This fuselage length of a drone holds batteries, landing gear and the wing's front. Datum: nose tip at ground level; x left, y aft, z up, mm.

- Outside: y 340–643; half-width/keel/crown 108/139/391 at y 340, 114/135/414 at 560
- Nose pegs: Ø5 × 5 at (±100.5, 340, 240); next shell bonds at y 643
- Hatch: above z = 226 + y·tan 5°, to y 492; along the sill, magnets Ø10 × 3 at (±102, 405), pegs Ø5 at (±106, 432)
- Battery tray: z 205, centre y 367, screws (±13, 479); 200 N
- Avionics tray: z 302, screws (±62, 597)
- Landing leaf: z 133, M5 at (±35, 558 and 631); 400 N per foot
- Wing: seat z 350 from y 570; Ø10 collars at x ±40, z 378 slide along y
- Battery plugs: 16 × 36 at (±79, 497, 316); fuse between, screw pitch 72
- Switch: M12 at (−109, 535, 290)
- Rain; 60 yearly

So many seats at different heights would need a mould and a dozen bonded brackets. Printed in PA12, they grow out of one 1.3 mm skin.

Landing load is the hardest case. Two 8 mm beams cross the belly near the leaf's bolt rows, and 3 mm cheeks lead their load up the sides. M5 heat-set inserts take the bolts.

Two 2 mm cross walls carry the tray. Thin knees run from its rear screw bosses to the front wall and hold the packs fore and aft.

The left nose peg enters a round hole and the right one a slot, which takes up the difference in width between two prints. The wing's collars slide through a 3.5 mm wall, in holes drawn out sideways. At the rear a 12 mm lip enters the next shell, and the glue there works in shear.

A 6 mm coaming stands inside the hatch seam against rain, and six 4 mm holes drain the keel. The one at y 486 serves the narrow bay between the rear tray wall and the ring frame at y 499, where water would otherwise stand 11 mm deep. Between the rear leaf beam and the end frame it would stand 8 mm. That bay lies over the leaf, so a 4 mm hole runs fore and aft through the beam instead, at x 0, z 145, and leads to the drain ahead. It is sunk 0.5 mm into the floor, so that no sill holds the water back.

CAD program (CadQuery, mm):

```python
"""Battery bay shell."""

import math
import cadquery as cq

BOND = 0.3  # room for glue round a tube or plug in a printed bore, on the diameter
SLIDE = 0.3  # play of a plug-in joint in a printed bore
GAP = 0.5  # round hatches, lids and control surfaces
LEAD = 0.6  # lead-in at the mouth of a bore
FAR = 700  # reach of a cut that goes right through
HULL = [(0, 0, 236, 236, 2), (8, 15, 222, 252, 2), (30, 31, 208, 272, 2.1), (60, 47, 195, 293, 2.2), (100, 63, 181, 316, 2.25),
        (160, 81, 165, 342, 2.3), (240, 97, 150, 368, 2.45), (340, 108, 139, 391, 2.6), (450, 113, 134, 406, 2.8),
        (560, 114, 135, 414, 3), (700, 110, 144, 418, 3), (850, 103, 159, 416, 3), (1000, 95, 176, 405, 3), (1150, 85, 192, 391, 3),
        (1362, 70, 211, 372, 3), (1600, 58, 226, 354, 2.8), (1800, 51, 234, 340, 2.4), (1950, 47, 238, 332, 2.1),
        (2100, 41, 244, 326, 2), (2162, 36, 249, 321, 2)]
NOSE_END = 340
BATTERY_END = 643
HULL_WALL, WEB = 1.3, 2  # skin; frames, decks and beams
FRAME_W, FRONT_FRAME, PEG_D, PEG_L, PEG_LEAD = 12, (497, 501), 5, 5, 0.4  # ring frames, and the pegs that align the nose
LAP = 12  # the fuselage is a stressed skin: aft of the nose, each length is bonded over a lip of the one ahead, and the glue works in shear
HATCH_REAR, HATCH_Z, HATCH_SLOPE, HATCH_R = 492, 226, 5, 35
HATCH_LIP, SILL_FRAME_Y = 8, 404  # a frame props the sill under the rear magnets
HATCH_MAGNETS, HATCH_PEGS, MAGNET_D, MAGNET_H, SILL_BOSS = [(102, 405)], [(106, 432)], 10, 3, (16, 7)
COAMING = (10, 1.2, 6)  # from the skin, thickness, height
GUTTER, DRAINS, DRAIN_D = (5, 3), (361, 398, 472, 486, 510, 612), 4  # across the end of the wing's seat; in the keel
SEAM, SEAM_FRONT = (1.2, 0.4), 463  # the line of the hatch's sill runs on along each side: width, depth
SWITCH_AT = (-109, 535, 290)
SWITCH_D = 12
SWITCH_PANEL = 4
PACK_Y = 367
TRAY_Z = 205
BEAM_HOLE, BEAM_HOLE_D = (40, 181), 32
TRAY_SCREWS = [(x, PACK_Y + 112) for x in (-13, 13)]
KNEE_DROP, LIMBER_D = 30, 8  # the knees under the tray fall forward, clear of the strap; holes at their feet let water to the drains
MAIN_PLUG_AT, MAIN_PLUG, SOCKET_BAR_H = (79, FRONT_FRAME[0], 316), (16, 36, 18), 28  # shrouded pins on a bar at the rear of the hatch; each pack's leads end in a socket
FUSE_PITCH = 72
FUSE_LEAD_X = 22
DECK_Z = 302
DECK_SCREWS = [(x, 597) for x in (-62, 62)]
LEG_Z = 133
LEG_ROOT = (545, 590)
LEG_TAB = (48, 642)
LEG_SCREWS = [(x, y) for y in (558, 631) for x in (-35, 35)]
LEG_BEAM, LEG_CHEEK = (8, 26), (56, 3, 62)  # thickness and height of the beams over the bow; inner x, thickness and height of their cheeks
SEAT_Z, SEAT_FRONT, SEAT_REAR, SEAT_OPENING = 350, 572, 1092, (148, 584, 1000)  # where the centre wing lies on the fuselage
SEAT_PLAY = 2  # before and behind it, for the lengths of the prints: its dowels alone place it fore and aft
FRONT_BOLT, FRONT_WALL, FRONT_COLLAR = (40, 378), 3.5, (10, 7.5)  # x and z of the hand screws inside the battery bay; their collars are pins, on which its wall slides
SLOT_PLAY = 2
PLUG_FLANGE = (2, 1.9)
TAPPING_PILOT = 2.3
INSERT_D, INSERT_L = 5, 7


def block(x=(-FAR, FAR), y=(-FAR, FAR), z=(-FAR, FAR)):
    return cq.Workplane("XY", origin=(x[0], y[0], z[0])).box(x[1] - x[0], y[1] - y[0], z[1] - z[0], centered=False)


def about(middle, width):
    return middle - width / 2, middle + width / 2


def together(*parts):
    """All the solids of some parts on one workplane."""
    return cq.Workplane("XY").newObject([solid for part in parts for solid in part.solids().vals()])


def bore(mouths, d, depth, lead=LEAD):
    """A hole from each mouth down into its workplane, with a lead-in."""
    outline = [(0, 1), (d / 2 + lead, 1), (d / 2 + lead, 0), (d / 2, -lead), (d / 2, -depth), (0, -depth)]
    hole = cq.Workplane("XZ").polyline(outline).close().revolve(360, (0, 0, 0), (0, 1, 0)).val()
    return mouths.eachpoint(lambda loc: hole.moved(loc), True)


def slot_bore(mouths, d, depth, lead):
    """A hole from each mouth down into its workplane, drawn out along its x, with a lead-in."""
    wide = d + 2 * lead
    hole = (
        cq.Workplane("XY", origin=(0, 0, -depth))
        .slot2D(SLOT_PLAY + d, d)
        .workplane(offset=depth - lead).slot2D(SLOT_PLAY + d, d)
        .workplane(offset=lead).slot2D(SLOT_PLAY + wide, wide)
        .workplane(offset=1).slot2D(SLOT_PLAY + wide, wide)
        .loft(ruled=True)
        .val()
    )
    return mouths.eachpoint(lambda loc: hole.moved(loc), True)


def pad(y, z, width, length, radius):
    """A block with round corners between two heights."""
    return (
        cq.Workplane("XY", origin=(0, y, z[0]))
        .box(width, length, z[1] - z[0], centered=(True, True, False))
        .edges("|Z").fillet(radius)
    )


def pilot_hole(mouths, depth):
    return bore(mouths, TAPPING_PILOT, depth, 0.3)


def plug_boss():
    """Round the connector halves on the bar."""
    x, y, z = MAIN_PLUG_AT
    width = MAIN_PLUG[1] + PLUG_FLANGE[0] + 2 * WEB
    boss = block(about(x, width), (y, y + MAIN_PLUG[2]), about(z, MAIN_PLUG[0] + 2 * WEB))
    return boss.mirror("YZ", union=True)


def plug_pocket():
    """With a step that the connector's flange stops on."""
    x, y, z = MAIN_PLUG_AT
    width, height = MAIN_PLUG[1] + BOND, about(z, MAIN_PLUG[0] + BOND)
    pocket = block(about(x, width), (y - 2, y + MAIN_PLUG[2] + 1), height)
    flange = block(about(x, width + 2 * PLUG_FLANGE[0]), (y - 2, y + PLUG_FLANGE[1]), height)
    return pocket.union(flange).mirror("YZ", union=True)


HATCH_FRAME = cq.Plane.XY(origin=(0, 0, HATCH_Z)).rotated((HATCH_SLOPE, 0, 0))


def between(rows, at):
    """The row at a station, on curves that pass through the given rows and never overshoot them."""
    rates = [[(v - u) / (b[0] - a[0]) for u, v in zip(a, b)] for a, b in zip(rows, rows[1:])]
    slopes = [rates[0], *([2 * p * q / (p + q) if p * q > 0 else 0 for p, q in zip(a, b)] for a, b in zip(rates, rates[1:])), rates[-1]]
    k = sum(row[0] <= at for row in rows) - 1
    h = rows[k + 1][0] - rows[k][0]
    t = (at - rows[k][0]) / h
    return [(1 + 2 * t) * (1 - t) ** 2 * a + t * (1 - t) ** 2 * h * p + t * t * (3 - 2 * t) * b + t * t * (t - 1) * h * q
            for a, b, p, q in zip(rows[k], rows[k + 1], slopes[k], slopes[k + 1])]


def stations(start, end, count):
    return [start + (end - start) * k / (count - 1) for k in range(count)]


def handle(fullness):
    """How far the poles of a section's quarter stand from its ends."""
    return (8 * 2 ** (-1 / fullness) - 4) / 3


def oval(y, half, low, high, fullness):
    """A section across y, widest at half its height."""
    mid, k = (low + high) / 2, handle(fullness)
    quarters = []
    for side, reach in ((1, high - mid), (-1, high - mid), (-1, low - mid), (1, low - mid)):
        poles = [cq.Vector(side * half, y, mid), cq.Vector(side * half, y, mid + k * reach),
                 cq.Vector(side * half * k, y, mid + reach), cq.Vector(0, y, mid + reach)]
        quarters.append(cq.Edge.makeBezier(poles if side * reach > 0 else poles[::-1]))
    return cq.Wire.assembleEdges(quarters)


def hull_row(y):
    """Half width, keel, crown and fullness. Laid out over the root of y, so that the nose is round."""
    return between([(math.sqrt(row[0]), *row[1:]) for row in HULL], math.sqrt(y))[1:]


def hull_section(y, wall=0.0):
    half, keel, crown, n = hull_row(y)
    half_in, keel_in, crown_in = (wall * math.hypot(1, b - a) for a, b in zip((half, keel, crown), hull_row(y + 1)))
    return oval(y, half - half_in, keel + keel_in, crown - crown_in, n)


def hull(start, end, wall=0.0):
    """A length of the fuselage, or with wall the room inside it."""
    steps = stations(start, end, 3 + round((end - start) / 35))
    return cq.Workplane(obj=cq.Solid.makeLoft([hull_section(y, wall) for y in steps]))


def peg_holes(y):
    """Round on the left, and slots on the right, which take up the difference in width between two prints"""
    half, keel, crown, _ = hull_row(y)
    x = half - FRAME_W / 2 - 1.5
    heights = about((keel + crown) / 2, (crown - keel) / 5)
    size = PEG_D + SLIDE, PEG_L + 1, PEG_LEAD
    face = cq.Workplane("XZ", origin=(0, y, 0))
    return together(bore(face.pushPoints([(x, z) for z in heights]), *size),
                    slot_bore(face.pushPoints([(-x, z) for z in heights]), *size))


def lap(y):
    """A lip that stands aft from a ring frame, inside the skin of the next length and under its deck."""
    wall, deck = HULL_WALL + BOND / 2, SEAT_Z - WEB - BOND / 2
    inside = hull(y - LAP, y + LAP + 1, wall + HULL_WALL).cut(block(z=(deck - HULL_WALL, FAR)))
    sections = [hull_section(at, wall + lead) for at, lead in ((y - 1, 0), (y + LAP - 1.5, 0), (y + LAP, 0.4))]
    return (
        cq.Workplane(obj=cq.Solid.makeLoft(sections, True))
        .union(hull(y - LAP / 2, y, HULL_WALL / 2))  # its root, in the skin
        .cut(inside)
        .cut(block(y=(y, FAR), z=(deck, FAR)))
    )


def ring_frame(y0, y1):
    section = hull_section((y0 + y1) / 2, FRAME_W).translate(cq.Vector(0, -FRAME_W, 0))
    opening = cq.Solid.extrudeLinear(cq.Face.makeFromWires(section), cq.Vector(0, 2 * FRAME_W, 0))
    return block(y=(y0, y1)).cut(cq.Workplane(obj=opening))


def hatch_prism(grow=0.0):
    """The hatch seen from the side, drawn across the fuselage."""
    sill = lambda y: HATCH_Z + y * math.tan(math.radians(HATCH_SLOPE)) - grow
    front, rear = -FRAME_W - grow, HATCH_REAR + grow
    reach = FAR / 2 + grow
    return (
        cq.Workplane("YZ", origin=(-reach, 0, 0))
        .polyline([(front, sill(front)), (rear, sill(rear)), (rear, FAR + grow), (front, FAR + grow)])
        .close()
        .extrude(2 * reach)
        .edges("|X")
        .edges(cq.selectors.NearestToPointSelector((0, rear, sill(rear))))
        .fillet(HATCH_R + grow)
    )


def on_sill(points):
    return cq.Workplane(HATCH_FRAME).pushPoints([(side * x, y) for x, y in points for side in (1, -1)])


def hatch_lips():
    """The flanges on both sides of the seam, with the bosses of magnets and pegs."""
    lips = (
        hatch_prism(WEB)
        .cut(hatch_prism(-WEB - GAP))
        .cut(hull(NOSE_END - 3, HATCH_REAR + WEB + 3, HATCH_LIP))
    )
    return together(lips, on_sill(HATCH_MAGNETS + HATCH_PEGS).cylinder(2 * SILL_BOSS[1], SILL_BOSS[0] / 2))


def coaming(start, end):
    """A wall inside the seam and round its bosses: rain that gets through runs along it, and out again over the sill."""
    inset, thick, high = COAMING

    def core(grow):
        bosses = on_sill(HATCH_MAGNETS + HATCH_PEGS).cylinder(4 * high, SILL_BOSS[0] / 2 + 2 * GAP + grow)
        return hull(start - 3, end + 3, inset + grow).cut(bosses)

    channel = hatch_prism().cut(core(0))
    return (
        hull(start, end, HATCH_LIP / 2)
        .intersect(hatch_prism(WEB))
        .cut(hatch_prism(-high))
        .cut(core(thick))
        .cut(channel)
    )


def drains():
    return together(*(cq.Workplane("XY", origin=(0, y, hull_row(y)[1] - 10)).circle(DRAIN_D / 2).extrude(14) for y in DRAINS))


def battery_beam(y):
    """A cross wall under the battery tray."""
    x, z = BEAM_HOLE
    holes = cq.Workplane("XZ", origin=(0, y + WEB, 0)).pushPoints([(x, z), (-x, z)]).circle(BEAM_HOLE_D / 2).extrude(2 * WEB)
    return block(y=about(y, WEB), z=(0, TRAY_Z)).cut(holes)


def battery_knees():
    """A web from each rear boss of the tray to the front cross wall, under the middle of the packs: they hold the packs fore and aft"""
    x, rear = TRAY_SCREWS[-1]
    return (
        cq.Workplane("YZ", origin=(x - WEB / 2, 0, 0))
        .polyline([(PACK_Y, 0), (rear, 0), (rear, TRAY_Z), (PACK_Y, TRAY_Z - KNEE_DROP)])
        .close()
        .pushPoints([(y, hull_row(y)[1] + HULL_WALL) for y in DRAINS if PACK_Y < y < rear])
        .circle(LIMBER_D / 2)
        .extrude(WEB)
        .mirror("YZ", union=True)
    )


def tray_brackets():
    x, y = DECK_SCREWS[-1]
    return together(block((x, 2 * x), about(y, 3), (DECK_Z - 18, DECK_Z)).mirror("YZ", union=True),
                    DECK_TOP.pushPoints(DECK_SCREWS).circle(4).extrude(-18))


SEAT_ENDS = SEAT_FRONT - SEAT_PLAY, SEAT_REAR + SEAT_PLAY
TRAY_TOP = cq.Workplane("XY", origin=(0, 0, TRAY_Z))
DECK_TOP = cq.Workplane("XY", origin=(0, 0, DECK_Z))
FUSE_PLACE = cq.Workplane("XZ", origin=(0, *MAIN_PLUG_AT[1:]))
FUSE_SCREWS = [(x, 0) for x in about(0, FUSE_PITCH)]


def wing_deck():
    return block(y=(SEAT_ENDS[0] - FRONT_WALL, SEAT_ENDS[1] + WEB), z=(SEAT_Z - WEB, FAR))


def gutter(wall=0.0):
    return block(y=(SEAT_ENDS[0] - wall, SEAT_ENDS[0] + GUTTER[0] + wall), z=(SEAT_Z - GUTTER[1] - wall, SEAT_Z + 1))


def leg_frame(y):
    """A beam over the landing bow, with cheeks that lead its load up the sides."""
    x, thick, high = LEG_CHEEK
    cheeks = (
        cq.Workplane("XZ", origin=(0, y + thick / 2, 0))
        .polyline([(x, LEG_Z), (x, LEG_Z + LEG_BEAM[1]), (2 * x, LEG_Z + high), (2 * x, LEG_Z)])
        .close()
        .extrude(thick)
        .mirror("YZ", union=True)
    )
    return together(block(y=about(y, LEG_BEAM[0]), z=(0, LEG_Z + LEG_BEAM[1])), cheeks)


def leg_pad(z):
    tab_x, tab_end = LEG_TAB
    return pad((LEG_ROOT[0] + tab_end) / 2, z, 2 * tab_x, tab_end - LEG_ROOT[0], 8)


def battery_length():
    """A length of shell with a ring frame at each bonded joint."""
    switch_boss = (
        cq.Workplane("YZ", origin=(SWITCH_AT[0] + SWITCH_PANEL, *SWITCH_AT[1:]))
        .circle((SWITCH_D + 12) / 2)
        .extrude(-20)
    )
    inside = together(
        hatch_lips(), ring_frame(*about(SILL_FRAME_Y, WEB)), ring_frame(FRONT_FRAME[1] - WEB, FRONT_FRAME[1]),
        battery_beam(PACK_Y), battery_beam(TRAY_SCREWS[-1][1]), TRAY_TOP.pushPoints(TRAY_SCREWS).circle(4).extrude(-13), battery_knees(),
        block(y=FRONT_FRAME, z=about(MAIN_PLUG_AT[2], SOCKET_BAR_H)), plug_boss(),
        FUSE_PLACE.pushPoints(FUSE_SCREWS).circle(4).extrude(-11),
        wing_deck(), gutter(WEB),
        tray_brackets(), switch_boss,
        leg_pad((0, LEG_Z + 10.5)), leg_frame(LEG_ROOT[0] + LEG_BEAM[0] / 2 - 1), leg_frame(LEG_SCREWS[-1][1]),
    )
    room = (
        hull(NOSE_END, BATTERY_END, HULL_WALL)
        .cut(ring_frame(NOSE_END - WEB, NOSE_END + WEB))
        .cut(ring_frame(BATTERY_END - WEB, BATTERY_END + WEB))
        .cut(inside)
    )
    return (
        hull(NOSE_END, BATTERY_END)
        .union(leg_pad((LEG_Z, LEG_Z + 20)))
        .cut(room)
        .cut(peg_holes(NOSE_END))
        .union(lap(BATTERY_END))
    )


def side_seams():
    front, rear = SEAM_FRONT, BATTERY_END + FRAME_W
    return (
        cq.Workplane(HATCH_FRAME)
        .workplane(offset=GAP / 2)
        .center(0, (front + rear) / 2)
        .box(2 * FAR, rear - front, SEAM[0])
        .cut(hull(HATCH_REAR - 2 * HATCH_R, BATTERY_END + 2 * FRAME_W, SEAM[1]))
    )


shell = battery_length().cut(hatch_prism()).union(coaming(NOSE_END, HATCH_REAR + 2 * WEB))

# the wing's seat
width, front, rear = SEAT_OPENING
shell = (
    shell.cut(block(y=SEAT_ENDS, z=(SEAT_Z, FAR)))
    .cut(pad((front + rear) / 2, (SEAT_Z - 2 * WEB, SEAT_Z + 1), width - 2, rear - front, 2))
    .cut(side_seams())
    .cut(gutter())
)

shell = shell.cut(pad((LEG_SCREWS[0][1] + LEG_SCREWS[-1][1]) / 2, (LEG_Z + 3, LEG_Z + 20), 2 * LEG_TAB[0] - 12, 56, 8))  # the leg pad is cored out

# magnets and pegs of the hatch, and heat-set inserts for the leg
leg_inserts = cq.Workplane("YX", origin=(0, 0, LEG_Z)).pushPoints([(y, x) for x, y in LEG_SCREWS])
shell = shell.cut(together(
    on_sill(HATCH_MAGNETS).cylinder(2 * MAGNET_H, (MAGNET_D + BOND) / 2),
    bore(on_sill(HATCH_PEGS), PEG_D + 2 * SLIDE, PEG_L + 1),
    bore(leg_inserts, INSERT_D + 1, INSERT_L + 1.2, 0.3),
))

# trays, plugs and fuse
shell = shell.cut(together(pilot_hole(TRAY_TOP.pushPoints(TRAY_SCREWS), 10), pilot_hole(DECK_TOP.pushPoints(DECK_SCREWS), 10)))
shell = shell.cut(together(
    plug_pocket(),
    bore(FUSE_PLACE.pushPoints([(FUSE_LEAD_X, 0), (-FUSE_LEAD_X, 0)]), 10, 8),
    pilot_hole(FUSE_PLACE.pushPoints(FUSE_SCREWS), 9),
))

# the last runs through the rear leaf beam, from the bay behind it into the cored pad
beam_drain = cq.Workplane("XZ", origin=(0, LEG_SCREWS[-1][1] + 7, LEG_Z + 12)).circle(DRAIN_D / 2).extrude(18)
shell = shell.cut(together(drains(), beam_drain))

# collars of the wing's hand screws
x, z = FRONT_BOLT
collars = cq.Workplane("XZ", origin=(0, SEAT_ENDS[0] - FRONT_WALL, 0)).pushPoints([(x, z), (-x, z)])
shell = shell.cut(slot_bore(collars, FRONT_COLLAR[0] + SLIDE, FRONT_WALL + 1, GAP))

# the switch, sunk into the skin
switch = cq.Workplane("YZ", origin=(SWITCH_AT[0] - 8, *SWITCH_AT[1:]))
shell = (
    shell.cut(switch.circle(SWITCH_D / 2 + 4).extrude(8))
    .cut(cq.Workplane(switch.plane).circle((SWITCH_D + SLIDE) / 2).extrude(14))
)

result = shell
```
